A toggle clamp on an AGV's deck presses down a bar that ties the trolley in place. Between clamp and bar I need a sprung plunger.

Datum is the lower face of the guide at the clamp arm's tip; the guide has a vertical 12.2 mm bore, 16 mm long. A coil spring, 28 outside and 20 inside, sits directly under the guide, 30 mm long with the clamp shut, and pushes with 409 N at 63 N/mm. The bar's top is 50.3 mm below the datum. An M8 x 30 hex screw, head 5.3 mm, touches it; it must adjust 8 mm up or down from a middle setting and be locked by a 4 mm thin nut.

From the shut position the plunger may move 3 mm up and 5 mm down, no more. The clamp is rated at 2 kN. Wiped with alcohol. 200 a year.

Everything here but a hex socket is round and on one axis, so it is turned from free-cutting steel, the socket is broached on the lathe, and the whole is zinc-plated.

A 28 mm flange, 3 mm thick, carries the spring's lower end. Above it a 19 mm spigot guides the 20 mm coil and stops 3 mm short of the guide: that is the upward limit, and it protects the spring. The 12 mm shank runs through the guide. A groove for a retaining clip lies 5 mm above the guide's top and sets the downward limit.

The flange's underside is 17.3 mm above the bar. With the 5.3 mm head, the screw stands 12 mm out at its middle setting and 4 mm at its shortest. That is the thin nut's height, but a hex screw's thread may end up to 4 mm short of its head. The nut then locks only from 8 mm out, and up to 4 of the 8 mm upward are lost. So I ask the pressure screw's designer for an M8 x 35 stud in its place, with a second thin nut welded flush on its lower end as a head: the two nuts take 8 of the 9.3 mm between bar and flange. The plunger is drawn to suit. At its shortest the stud goes 25.7 mm in, so the M8 thread is 27 mm deep. At its longest, 9.7 mm still engage.

With nothing to hold it while the thin nut is tightened, a plunger that is round all over turns with the nut. So the shank's top end has a 5 mm hex socket, 6 mm deep, for a key; that leaves 2.1 mm of wall inside the clip's groove. If the full 2 kN comes, the spigot's end bears on the guide with 2,000 / 138 = 14.5 MPa.

The model, in CadQuery:

```python
"""Clamp spindle. The pressure stud enters at z = 0, the flange's underside; the datum, the guide's lower face, is at z = 33 with the clamp shut. The spigot guides the spring and ends the upward stroke."""

import math

import cadquery as cq

EDGE = 0.5
CLIP_D = 10
CLIP_GROOVE = 1.3
PIN_TIP = 2.5
SPRING_D = 28
SPRING_L = 30
SPINDLE_D, SPIGOT_D, SPINDLE_SEAT, SPINDLE_TAP, SPINDLE_OUT, SPINDLE_IN = 12, 19, 3, 27, 5, 3
RETAINER_H = 16
SOCKET, SOCKET_DEPTH = 5, 6  # hex, across flats
SPINDLE_CLIP = SPINDLE_SEAT + SPRING_L + RETAINER_H + SPINDLE_OUT

SPINDLE_TOP, SPIGOT_TOP = SPINDLE_CLIP + CLIP_GROOVE + PIN_TIP, SPINDLE_SEAT + SPRING_L - SPINDLE_IN
SPINDLE_SHANK = [(SPINDLE_D / 2 - EDGE, SPINDLE_TOP), (SPINDLE_D / 2, SPINDLE_TOP - EDGE), (SPINDLE_D / 2, SPIGOT_TOP), (SPIGOT_D / 2 - EDGE, SPIGOT_TOP), (SPIGOT_D / 2, SPIGOT_TOP - EDGE),
                 (SPIGOT_D / 2, SPINDLE_SEAT), (SPRING_D / 2, SPINDLE_SEAT)]

spindle = (
    cq.Workplane("XZ")
    .polyline([(0, 0), (SPRING_D / 2, 0), *SPINDLE_SHANK[::-1], (0, SPINDLE_TOP)])
    .close()
    .revolve(360, (0, 0, 0), (0, 1, 0))
)
clip_groove = cq.Workplane("XY", origin=(0, 0, SPINDLE_CLIP)).circle(SPINDLE_D).circle(CLIP_D / 2).extrude(CLIP_GROOVE)
spindle = spindle.cut(clip_groove)
for d, depth in ((8, SPINDLE_TAP), (6.8, SPINDLE_TAP + 4)):
    spindle = spindle.cut(cq.Workplane("XY").circle(d / 2).extrude(depth))

# a key holds the spindle here while the thin nut is tightened
socket = cq.Workplane("XY", origin=(0, 0, SPINDLE_TOP)).polygon(6, SOCKET / math.cos(math.pi / 6)).extrude(-SOCKET_DEPTH)
spindle = spindle.cut(socket)

result = spindle
```
